- Lines up a rotary table, lying on its back, with the middle T-slot of a milling machine. Two work as a pair, 204 mm apart.
- Datum: the table's back face. The seat in it is 14 mm wide and 4 mm deep, with 20 mm of straight side between round ends, and an M5 thread in its middle.
- The machine's slot is 14 mm wide. Nothing may touch its floor, 12 mm or more down.
- Side load on each key: up to 1,350 N, if the holding bolts slip.
- Coolant; fitted and removed by hand.
- 800 a year.

The key must fill two 14 mm slots, one above the other, and still go in by hand, so I make it 13.96 mm wide. It is 20 mm long, the whole straight side of the seat, and 9 mm high: 4 mm sits in the table and 5 mm stands out into the machine's slot.

The key bears on least in the table: less the 0.4 mm broken edge of the seat, 20 × 3.6 mm of side carries the 1,350 N, about 19 MPa. C45 takes that easily and resists dents better than mild steel.

An M5 cap screw holds it. The counterbore is 10 mm across and 5.5 mm deep, so the head is sunk, with 3.5 mm of steel below it and 2 mm on each side. The outer edges are chamfered 0.5 mm to find the slot. It is milled from flat bar and blackened against rust.

The model, in CadQuery:

```python
"""Locating key. z = 0 is its inner end, on the seat's floor, 4 mm inside the table's back face; z points out into the machine's slot."""

import cadquery as cq

CLEAR = {5: 5.5, 6: 6.6, 8: 8.4}
PLAY = 0.04
EDGE = 0.5
M5_SEAT_D, M5_SEAT_DEPTH = 10, 5.5  # counterbore
TENON_W = 14
TENON_L = 20
TENON_H = 9

result = (
    cq.Workplane("XY")
    .box(TENON_W - PLAY, TENON_L, TENON_H, centered=(True, True, False))
    .faces(">Z")
    .edges()
    .chamfer(EDGE)
    .faces(">Z")
    .workplane(origin=(0, 0, TENON_H))
    .cboreHole(CLEAR[5], M5_SEAT_D, M5_SEAT_DEPTH)
)
```
